Background: a spraying drone's 15 litre plastic tank is filled through a neck at the rear and needs a closure. We build 300 drones a year.

Interfaces, from the neck's root:
- Neck 20 mm high, 36 mm bore, 44.8 mm outside.
- Right-hand thread ridge, 48 mm across, 4 mm pitch, 60° flanks, 0.8 mm crest. It starts 6 mm up and runs two turns.
- Flat gasket 36 x 48 x 2 mm on the rim, pressed to 1.7 mm.
- A bought vent valve of rubber snaps into a 4 mm hole in a 3 mm wall. It lets air in as the tank empties.

Needs:
- Opened and closed by hand in wet gloves, many times a day.
- No leak when the aircraft tilts.
- Resists pesticides, cleaning and sun.
- The moulded neck varies, so the thread must run freely.

One cap per aircraft is 300 a year, too few for a mould with an unscrewing core. I turn it from black, UV-stabilised acetal copolymer bar, which resists most spray liquids and runs smoothly on the tank's plastic. White acetal would fail the need for sun: outdoors its surface chalks and cracks. Chlorine bleach and strong acids attack either colour, so the washing instructions must rule them out.

The thread is cut 0.6 mm larger in diameter than the neck's, so a moulded neck that is a little oval still turns. It runs over the first 12 mm. Above it a 49 mm relief gives the threading tool room to run out and holds the 48 mm gasket.

The inside is 19 mm deep. With the gasket at 1.7 mm, the mouth stops 2.7 mm above the neck's root, so the cap tightens on the gasket and not on the tank. The 3 mm roof is the thickness that the vent valve snaps into.

Outside it is 56 mm across and 22 mm high. Sixteen flutes, 1 mm deep, give gloves a grip; at the relief 2.5 mm of wall remains behind them.

The model, in CadQuery:

```python
"""Filler cap, turned from black, UV-stabilised acetal copolymer."""

import cadquery as cq
from math import radians, tan

NECK_D = 48
NECK_CORE = 44.8
NECK_PITCH = 4
GROOVE_Z = 3.5
GROOVE_FLAT = 1
CAP_PLAY = 0.6
CAP_D = 56
CAP_H = 22
CAP_DEPTH = 19
CAP_THREAD = 12
CAP_FLUTES = 16
FLUTE_D, FLUTE_DEPTH, FLUTE_START, VENT_HOLE = 6, 1, 6, 4


def thread_turns(d, flat, start, count):
    """Single turns of a right-hand 60 degree trapezoid, from +y at the height start."""
    deep = (NECK_D - NECK_CORE) / 2 + 0.3
    foot = flat / 2 + deep * tan(radians(30))
    turn = (
        cq.Workplane("XZ")
        .polyline([(d / 2 - deep, -foot), (d / 2, -flat / 2), (d / 2, flat / 2), (d / 2 - deep, foot)])
        .close()
        .sweep(cq.Wire.makeHelix(NECK_PITCH, NECK_PITCH, d / 2), isFrenet=True)
        .rotate((0, 0, 0), (0, 0, 1), 90)
    )
    return [turn.translate((0, 0, start + i * NECK_PITCH)) for i in range(count)]


def cap_inside(cap, flutes_from):
    """Thread, relief, gasket seat and grip flutes of a cap whose mouth is at z = 0."""
    r, relief = (NECK_CORE + CAP_PLAY) / 2, NECK_D / 2 + 0.5
    bore = (
        cq.Workplane("XZ")
        .polyline([(0, 0), (r, 0), (r, CAP_THREAD), (relief, CAP_THREAD), (relief, CAP_DEPTH), (0, CAP_DEPTH)])
        .close()
        .revolve(360, (0, 0, 0), (0, 1, 0))
    )
    cap = cap.cut(bore)
    for turn in thread_turns(NECK_D + CAP_PLAY, GROOVE_FLAT, GROOVE_Z - 2 * NECK_PITCH, 5):
        cap = cap.cut(turn)
    flutes = (
        cq.Workplane("XY")
        .workplane(offset=flutes_from)
        .polarArray((CAP_D + FLUTE_D) / 2 - FLUTE_DEPTH, 0, 360, CAP_FLUTES)
        .circle(FLUTE_D / 2)
        .extrude(CAP_H - flutes_from)
    )
    return cap.cut(flutes)


cap = cq.Workplane("XY").circle(CAP_D / 2).extrude(CAP_H).faces(">Z").edges().fillet(2)
cap = cap_inside(cap, FLUTE_START)
result = cap.cut(cq.Workplane("XY").circle(VENT_HOLE / 2).extrude(CAP_H))
```
